Inside the hollow arms of a robot, the cable bundle must be gripped on each side of a turning joint so that only the free length twists. Please design the holder.

It hangs from the inside of an arm's roof. Two M3 countersunk screws come down through the roof, 20 mm apart, with their line 12 mm from the face where the bundle enters the holder. The holder must provide their threads, since nobody can reach a nut in there. The bundle runs level, 21 mm below the roof, in a split rubber grommet whose groove fits a 25 mm hole in 2 mm sheet. The arm's side wall limits the width to 34 mm, and the floor is 54 mm below the roof. At one of the three places a drive belt runs along the arm beneath the holder: its top edge is 37 mm below the roof, and its near side 10 mm sideways from the bundle's middle line.

Allow for a 50 N pull along the cables. Three per robot, 450 a year.

The grommet fixes the sheet at 2 mm and the hole at 25 mm. A single bend then does the job: a foot of 18 x 32 mm against the roof and an upright 37 mm long, laser cut from DC01 steel and zinc plated.

Two 4.2 mm holes in the foot take M3 clinch nuts, so the screws are driven from outside with nothing to hold inside.

The 50 N pull acts 21 mm from the roof. At the bend that gives 50 x 21 / (32 x 2² / 6) = 49 MPa, well within mild steel.

The hole leaves 3.5 mm of metal at the sides and at the end. Its edge is 8.5 mm from the foot's outer face, clear of the bend, so it stays round. The free corners have a 15 mm radius, so no sharp corner faces the cables. The rounding also keeps the upright 2.4 mm from the belt; a square corner would reach down to the belt's edge.

The part in CadQuery (millimetres):

```python
"""Harness bracket, drawn upside down: the roof is at z = 0, and the bundle enters at x = 0 and runs toward +x."""

import cadquery as cq

SHEET_T, SHEET_R = 2, 2
CLINCH_D = 4.2
GROMMET_SEAT = 25
BRACKET_W, BRACKET_EYE, BRACKET_FOOT, BRACKET_SCREW = 32, 21, 18, (12, 10)

t, r, top = SHEET_T, SHEET_R, BRACKET_EYE + BRACKET_W / 2
section = [(0, 0), (BRACKET_FOOT, 0), (BRACKET_FOOT, t), (t, t), (t, top), (0, top)]

bracket = (
    cq.Workplane("XZ")
    .polyline(section).close()
    .extrude(BRACKET_W / 2, both=True)
    .edges(cq.selectors.NearestToPointSelector((0, 0, 0))).fillet(r + t)
    .edges(cq.selectors.NearestToPointSelector((t, 0, t))).fillet(r)
    .edges("|X and >Z").fillet(BRACKET_W / 2 - 1)
)

grommet_hole = (
    cq.Workplane("YZ", origin=(0, 0, BRACKET_EYE))
    .circle(GROMMET_SEAT / 2)
    .extrude(t)
)
screw_x, screw_y = BRACKET_SCREW
clinch_holes = (
    cq.Workplane("XY")
    .pushPoints([(screw_x, screw_y), (screw_x, -screw_y)])
    .circle(CLINCH_D / 2)
    .extrude(t)
)

result = bracket.cut(grommet_hole).cut(clinch_holes)
```
